A 0.9 kg battery is strapped to the flat top plate of a quadcopter and must neither slide nor rest on the plate's screws; it presses down with up to 44 N. From the frame's centre, with y forward, the screw heads stand at (±16, ±30.6) and (±14.8, −90.6) mm, 5.7 mm across and 1.65 mm high, and the plate is 34.6 mm wide between y = −23 and 23. A lead window 9.6 mm wide, from y = 22 to 40.5, must stay usable, and the 1,000 pieces a year work outdoors.

Rubber gives the battery grip and takes up its uneven wrapping. I use self-adhesive EPDM sheet, cut in one stroke of a steel-rule die, since every edge is a plain vertical cut.

The screw heads set the thickness: 2 mm puts the battery 0.35 mm above them. The pad is 113.5 mm long and 34.4 mm wide, just inside the plate's narrow part.

Its outline steps in round the middle screws. The pair at y = −30.6 has only 0.05 mm of nominal clearance, so the pad must be placed with care, though its soft edge can give. A notch 10 mm wide leaves most of the lead window open. Two slots and a long window lighten the pad, and the rear end stops well short of the last screws.

The part in CadQuery (millimetres):

```python
"""Battery pad."""

import math

import cadquery as cq

PAD_T = 2
PAD = [(5, 22.5, 0.5), (5, 34.2, 1), (10.7, 34.2, 1.5), (17.2, 22, 4), (17.2, -12, 6), (13.1, -23.5, 6), (13.1, -35.8, 2),
       (16, -39.5, 2), (13.9, -71, 2), (3.5, -79.3, 3)]
PAD_SLOT = [(3.3, -13.5, 1), (6.4, -13, 1), (8.2, 0, 1.5), (10.5, 1.5, 1), (10.5, 17.8, 1), (3.3, 14.8, 1)]
PAD_WINDOW = [(0, -46.7, 0.8), (3.2, -44.7, 0.5), (3.2, -32.3, 1), (8.3, -37, 1), (8.3, -57, 1), (7.4, -58.5, 1), (7.4, -68.7, 1),
              (3.1, -72.3, 1), (3.1, -60.3, 0.5), (1, -58.3, 1.5)]


def mirrored(half):
    """A right half and its mirror image."""
    return half + [(-x, y, r) for x, y, r in reversed(half) if x]


def outline(corners):
    """A polygon with rounded corners."""
    sketch = cq.Workplane("XY")
    points = [cq.Vector(x, y, 0) for x, y, _ in corners]
    for i, (_, _, r) in enumerate(corners):
        corner = points[i]
        back = (points[i - 1] - corner).normalized()
        ahead = (points[(i + 1) % len(points)] - corner).normalized()
        half_angle = back.getAngle(ahead) / 2
        setback = r / math.tan(half_angle)
        start = corner + back * setback
        middle = corner + (back + ahead).normalized() * (r / math.sin(half_angle) - r)
        end = corner + ahead * setback
        sketch = sketch.lineTo(start.x, start.y) if i else sketch.moveTo(start.x, start.y)
        sketch = sketch.threePointArc((middle.x, middle.y), (end.x, end.y))
    return sketch.close()


def pair(corners):
    return [corners, [(-x, y, r) for x, y, r in corners]]


pad = outline(mirrored(PAD)).extrude(PAD_T)
for window in [*pair(PAD_SLOT), mirrored(PAD_WINDOW)]:
    pad = pad.cut(outline(window).extrude(PAD_T))

result = pad
```
